This piece holds the wrist servo at the end of a robot's forearm and carries the idler opposite its output. The datum is the output axis, along y; x points back to the elbow and z up.

The servo lies on its side. Its case runs from x = -10.1 to 30.5 and 9.9 mm above and below the axis. The seating faces of its lugs lie at y = -9.2, with M3 holes at x = -14 and 34.4, z = ±5.1. The case ends at y = 17.8.

An M3 clinch standoff, 4.2 mm across, on the axis must end at y = 21.9 to carry a bearing; it is 3 mm long overall. The forearm's connector sits on top, round x = 20.4, y = 3, with an 8 mm bore and two M2 screws on a 16.7 mm circle, in line along x.

Three flat leads, each 3.6 mm wide and 1.2 mm thick, pass over the case side by side. The turning wrist leaves a radius of 27 mm free in front. The servo stalls at 0.94 N m. 2,000 a year.

The servo's lugs, the connector on top and the standoff need three faces, so I bend a channel from one sheet. I use 1.5 mm 5052, laser-cut, bent and anodised black. The turned-down sides stiffen the top plate, so it needs no more thickness.

The top plate's inner face lies 12.7 mm above the axis. That leaves 2.8 mm over the case for the leads. At the output side, two lug tabs turn down, 41 mm apart, and locate the 40.6 mm case between them. Relief slots free the tabs from the flat lip between them.

The back plate's outer face is at y = 20.4, so a 3 mm standoff set flush inside ends at 21.9. It clears the case by 1.1 mm.

The top carries two hole patterns, at x = 0 and 20.4; the connector uses the rear one. Its holes are 2.1 mm for a close fit. The front corner stays within 23.3 mm of the axis, inside the free radius.

The model, in CadQuery:

```python
"""Wrist bracket."""

import cadquery as cq

SHEET = 1.5
PATTERN_BORE = 8
PATTERN_PCD = 16.7
CLOSE_HOLE = 2.1  # where two sheets meet; a jig's pins in the two free holes line them up while the screws go in
M3_HOLE = 3.4

# standard servo
length, width, near = 40.6, 19.8, 10.1
pitch, rows = 48.4, (-5.1, 5.1)
horn = 14.3

WRIST_WIDTH = 50
WINDOW_PLAY = 0.2
CLINCH_D = 4.2
BEARING_CLINCH_L = 3
BEARING_W = 4
BEARING_FLANGE_T = 0.9
WRIST_INSIDE = WRIST_WIDTH / 2 - SHEET
BEARING_FACE = WRIST_WIDTH / 2 + BEARING_FLANGE_T  # outer face of the idler's bearing; its flange lies outside the turning wrist's leg, which holds it

# wrist bracket
tab = horn - WRIST_INSIDE
back = BEARING_FACE - BEARING_W - BEARING_CLINCH_L + SHEET
plate, end, edge, line = 12.7, 4.5, 17, 3
offsets = (-10.2, 10.2)

TAB_EDGE, RELIEF_W, LIP_BACK = 3.5, 2, 0.5
END_HOLE, END_HOLE_IN, END_HOLE_PITCH = 3.7, 3.6, 10

mid = length / 2 - near


def lug_holes():
    """Places (x, z): front pair first, each from -z to +z."""
    return [(mid + side * pitch / 2, row) for side in (-1, 1) for row in rows]


outer, bend = plate + SHEET, 2 * SHEET
half, back_half, tab_in = pitch / 2 + end, length / 2 + 0.5, length / 2 + WINDOW_PLAY
tab_low, back_low = rows[0] - TAB_EDGE, -width / 2 - 1

# the bent sheet
section = [
    (back, back_low),
    (back, outer),
    (tab, outer),
    (tab, tab_low),
    (tab + SHEET, tab_low),
    (tab + SHEET, plate),
    (back - SHEET, plate),
    (back - SHEET, back_low),
]
part = (
    cq.Workplane("YZ", origin=(mid - half, 0, 0))
    .polyline(section)
    .close()
    .extrude(2 * half)
    .edges("|X and >>Z[-2]")
    .fillet(SHEET)
    .edges("|X and >Z")
    .fillet(bend)
)

# its outline from above, with the bend reliefs
plan = (
    cq.Workplane("XY", origin=(mid, tab - 1, 0))
    .box(2 * half, edge - tab + 1, 4 * outer, centered=(True, False, True))
    .edges("|Z and >Y")
    .fillet(2)
)
back_plan = cq.Workplane("XY", origin=(mid, tab - 1, 0)).box(
    2 * back_half, back - tab + 2, 4 * outer, centered=(True, False, True)
)
reliefs = (
    cq.Workplane("XY", origin=(mid, tab, -2 * outer))
    .pushPoints([(-(tab_in - RELIEF_W / 2), 0), (tab_in - RELIEF_W / 2, 0)])
    .slot2D(2 * bend + RELIEF_W, RELIEF_W, 90)
    .extrude(4 * outer)
)
part = part.intersect(plan.union(back_plan)).cut(reliefs)

# the flat lip between the tabs
window = cq.Workplane("XZ", origin=(mid, tab, 0)).rect(2 * tab_in, 2 * outer + 2).extrude(-bend)
lip = cq.Workplane(
    "XY", origin=(mid, tab + (LIP_BACK + bend) / 2, outer - SHEET / 2)
).box(2 * (tab_in - RELIEF_W), bend - LIP_BACK, SHEET)
part = part.cut(window).union(lip)

# lower corners of the tabs, then of the back
part = part.edges("|Y and >>Z[1]").fillet(2)
part = part.edges("|Y and <Z").fillet(4)

# holes in the plate
for offset in offsets:
    pattern = (
        cq.Workplane("XY", origin=(mid + offset, line, 0))
        .circle(PATTERN_BORE / 2)
        .polarArray(PATTERN_PCD / 2, 0, 360, 4)
        .circle(CLOSE_HOLE / 2)
        .extrude(outer)
    )
    part = part.cut(pattern)
end_holes = (
    cq.Workplane("XY", origin=(mid, (tab + bend + 1 + edge) / 2, 0))
    .rarray(2 * (half - END_HOLE_IN), END_HOLE_PITCH, 2, 2)
    .circle(END_HOLE / 2)
    .extrude(outer)
)

# holes in the tabs and the back
screw_holes = (
    cq.Workplane("XZ", origin=(0, tab, 0))
    .pushPoints(lug_holes())
    .circle(M3_HOLE / 2)
    .extrude(-SHEET)
)
clinch_hole = cq.Workplane("XZ", origin=(0, back, 0)).circle(CLINCH_D / 2).extrude(SHEET)

result = part.cut(end_holes).cut(screw_holes).cut(clinch_hole)
```
